A servo motor turns the base axis of a welding robot through a gear pair. This part is the small gear on the motor's shaft. All distances run from the motor's flange face.

- Shaft: 22 mm across, ending at 55 mm, with an M6 thread in its end. A 26 mm shoulder ends at 8 mm.
- Key: 6 mm wide, standing 2.5 mm out of the shaft, from 19 to 52 mm.
- Mating gear: 99 teeth, module 1.5, 20° pressure angle, face from 46 to 58 mm, centres 94.5 mm apart.
- Load: 10.3 N m at peak, both ways, at up to 3,200 rpm, in grease.
- Room: 100 mm across and 65 mm deep, including whatever holds the part on.
- It must come off the shaft when the motor is renewed.
- Number: 400 a year.

Centres of 94.5 mm at module 1.5 call for 126 teeth in all, so this gear has 27. The peak tooth force is 10.3 / 0.02025 = 509 N. Over the mating gear's 12 mm face that bends the teeth with about 80 MPa, which is low. Wear over years of reversals matters more, so I choose 16MnCr5, hobbed and case-hardened to 60 HRC. The bore is ground afterwards, because hardening moves it.

The teeth are 16 mm wide, 2 mm more than the mating face on each side, so small errors in height cost no contact. They are thinned by 0.1 mm for running play.

A 35 mm hub carries the part up to the shaft's shoulder, 52 mm in all. It is smaller than the 36.75 mm root circle, so the hob runs out above it. The keyway is broached right through. The toothed end stands 5 mm past the shaft's tip, so an end screw can clamp the gear against the shoulder.

The model, in build123d:

```python
"""Pinion. z = 0 is its toothed end, 60 mm from the motor's flange face; +z points back to the motor."""

import math
from dataclasses import dataclass
from build123d import *

LEAD_IN = 0.5
MODULE = 1.5
PINION_TEETH = 27
BACKLASH = 0.1
PINION_W = 16
PINION_L = 52
PINION_HUB = 35


@dataclass(frozen=True)
class Servo:
    """AC servo motor with brake and encoder; z = 0 is its flange, the shaft points to +z."""
    size: int
    pcd: int
    screw: int
    flange: int
    spigot: tuple
    shaft: tuple
    key: tuple  # DIN 6885: width, height over the shaft
    lengths: tuple  # ends of stator, brake and encoder
    rating: str
    grams: tuple  # stator, rotor, brake, encoder


SERVO_130 = Servo(130, 145, 8, 12, (110, 5), (22, 55), (6, 2.5), (108, 150, 178), "1.5 kW, 220 V, 6 A, 6 N m at 2500 rpm, 3200 rpm at most, with oil seal", (5600, 2300, 1500, 300))


def top(z, x=0, y=0):
    return Plane((x, y, z), (1, 0, 0), (0, 0, 1))


def polar(r, angle):
    return r * math.cos(math.radians(angle)), r * math.sin(math.radians(angle))


def closed(turns):
    """A face from (start, middle, end) arcs and corners, joined by lines."""
    edges = []
    for (a, mid, b), (then, _, _) in zip(turns, turns[1:] + turns[:1]):
        if mid is not None:
            edges.append(Edge.make_three_point_arc(a, mid, b))
        if (then - b).length > 1e-6:
            edges.append(Edge.make_line(b, then))
    face = Face(Wire(edges))
    return face if face.normal_at().Z > 0 else Face(Wire([e.reversed() for e in edges[::-1]]))


def outline(corners):
    """A face from corners (x, y) or (x, y, radius)."""
    points, turns = [Vector(c[0], c[1]) for c in corners], []
    for k, (p, corner) in enumerate(zip(points, corners)):
        a, b = (points[k - 1] - p).normalized(), (points[(k + 1) % len(points)] - p).normalized()
        r, half = corner[2] if len(corner) > 2 else 0, math.radians(a.get_angle(b)) / 2
        turns.append((p + a * (r / math.tan(half)), p + (a + b).normalized() * (r / math.sin(half) - r), p + b * (r / math.tan(half))) if r else (p, None, p))
    return closed(turns)


def span(x0, x1, y0, y1, r=0):
    return outline([(x0, y0, r), (x1, y0, r), (x1, y1, r), (x0, y1, r)])


def involute(teeth, module, backlash):
    """Outline of a 20 degree spur gear with a tooth on +x."""
    pitch, base = module * teeth / 2, module * teeth / 2 * math.cos(math.radians(20))
    roll = lambda r: math.sqrt(max((r / base) ** 2 - 1, 0)) - math.acos(min(base / r, 1))
    half = lambda r: math.degrees((math.pi * module / 2 - backlash) / (2 * pitch) + roll(pitch) - roll(r))
    root, tip, turns = pitch - 1.25 * module, pitch + module, []
    radii = (max(root, base - 0.3 * module), pitch, tip)
    for k in range(teeth):
        at = lambda r, way: Vector(*polar(r, 360 * k / teeth + way * half(r)))
        foot = [(at(root, way), None, at(root, way)) for way in (-1, 1)] if radii[0] > root else []
        turns += [*foot[:1], tuple(at(r, -1) for r in radii), tuple(at(r, 1) for r in radii[::-1]), *foot[1:]]
    return closed(turns)


def prism(face, plane, height):
    return Solid.extrude(plane * face, plane.z_dir * height)


def turned(profile, plane=Plane.XY):
    """Revolved about the plane's normal from corners (r, z) or (r, z, radius)."""
    return plane * Solid.revolve(Plane.XZ * outline(profile), 360, Axis.Z)


def seat(d, plane, depth):
    """A bore below the plane, with a lead-in chamfer."""
    return turned([(0, 0), (d / 2 + LEAD_IN, 0), (d / 2, -LEAD_IN), (d / 2, -depth), (0, -depth)], plane)


def cut(*tools):
    add(list(tools), mode=Mode.SUBTRACT)


C = LEAD_IN
PINION_R = MODULE * (PINION_TEETH / 2 + 1)
PINION = ([(PINION_R, 0), (PINION_R, PINION_W), (PINION_HUB / 2 + 0.8, PINION_W), (PINION_HUB / 2, PINION_W + 0.8), (PINION_HUB / 2, PINION_L - C), (PINION_HUB / 2 - C, PINION_L)],
          [(SERVO_130.shaft[0] / 2, 0), (SERVO_130.shaft[0] / 2, PINION_L - C), (SERVO_130.shaft[0] / 2 + C, PINION_L)])


def keyway(servo, low, high):
    return prism(span(0, servo.shaft[0] / 2 + servo.key[1] + 0.3, -servo.key[0] / 2, servo.key[0] / 2), top(low), high - low)


with BuildPart() as pinion:
    extrude(involute(PINION_TEETH, MODULE, BACKLASH), PINION_W)
    add(turned([(0, PINION_W), *PINION[0][2:], (0, PINION_L)]))
    cut(seat(SERVO_130.shaft[0], top(PINION_L), PINION_L), keyway(SERVO_130, 0, PINION_L))

result = pinion.part
```
